- Purpose: collects the return current of a battery bank from two cable posts and takes it to the measuring shunt. It lies out of sight behind an insulating base.
- Datum: axis of the first cable post; x right, y up, in mm.
- Posts: M8, at (0, 0), (47, 0) and (47, 181). The last one leads to the shunt. Their shoulders lie in one plane, 1 mm behind the base, and 14 mm of thread follows.
- Nuts: M8 with captive washer, 8.8 mm high together.
- Current: 53 A enters at each of the first two posts, so about 105 A leaves at the third, for eight hours on end.
- Earthed steel plate 24 mm behind the shoulders; keep 8 mm from it.
- Room: the base covers x -95 to 95 and y -18 to 274.
- Closed cabinet, dew possible. 300 a year.

Three posts at the corners of an L are joined by one flat L. Two separate bars would put one more bolted contact in the path from the first post.

I cut it by laser from 3 mm copper and leave it bare. Both legs are 30 mm wide. The upright one carries 105 A in 90 mm², or 1.2 A/mm²; beside an 8.4 mm hole, 65 mm² remain and give 1.6 A/mm². Over the 181 mm between posts the loss is only 105² x 0.0175 x 0.181 / 90 = 0.4 W.

The thickness also suits the posts: 3 mm of link and 8.8 mm of nut use 11.8 of the 14 mm thread. Since the shoulders stand clear of the base, the copper is clamped between metal faces, and no laminate lies in the joint.

The rear face is 21 mm from the earthed plate. The lower edge, at y -15, stays 3 mm inside the base's outline. All corners are rounded to 4 mm.

CAD program (build123d, mm):

```python
"""Negative link. The first cable post is at (0, 446) here; the front face, z = 0, lies on the posts' shoulders."""

from build123d import *

FUSE_X, FUSE_TOP, FUSE_PITCH = 47, 688, 61
FUSE_LOW = FUSE_TOP - FUSE_PITCH
RETURN_Z = 446
X, Y, Z = Vector(1, 0, 0), Vector(0, 1, 0), Vector(0, 0, 1)
CUT = Mode.SUBTRACT


def outline(points, rounded=(), r=0):
    """A closed outline; the corners listed in rounded get the radius r."""
    with BuildSketch() as sketch:
        Polygon(*points, align=None)
        if rounded:
            fillet([sketch.vertices().sort_by_distance((*points[k], 0))[0] for k in rounded], r)
    return sketch.sketch


def rounds(centres, d):
    with BuildSketch() as sketch:
        with Locations(*centres):
            Circle(d / 2)
    return sketch.sketch


def prism(sketch, axis, start, end, mode=Mode.ADD):
    """Extrudes a sketch along "x", "y" or "z". The sketch's coordinates are the other two, in that order."""
    plane, way = {"x": (Plane.YZ, X), "y": (Plane.XZ, Y), "z": (Plane.XY, Z)}[axis]
    extrude(sketch.moved(Pos(way * start) * plane.location), amount=abs(end - start), dir=way * (end - start), mode=mode)


def holes(centres, d, axis, start, end):
    prism(rounds(centres, d), axis, start, end, CUT)


a, b, low = FUSE_X - 12, FUSE_X + 18, RETURN_Z - 15
with BuildPart() as part:
    prism(outline([(-14, low), (b, low), (b, FUSE_LOW + 14), (a, FUSE_LOW + 14), (a, low + 30), (-14, low + 30)], range(6), 4), "z", -3, 0)
    holes([(0, RETURN_Z), (FUSE_X, RETURN_Z), (FUSE_X, FUSE_LOW)], 8.4, "z", -3, 0)

result = part.part
```
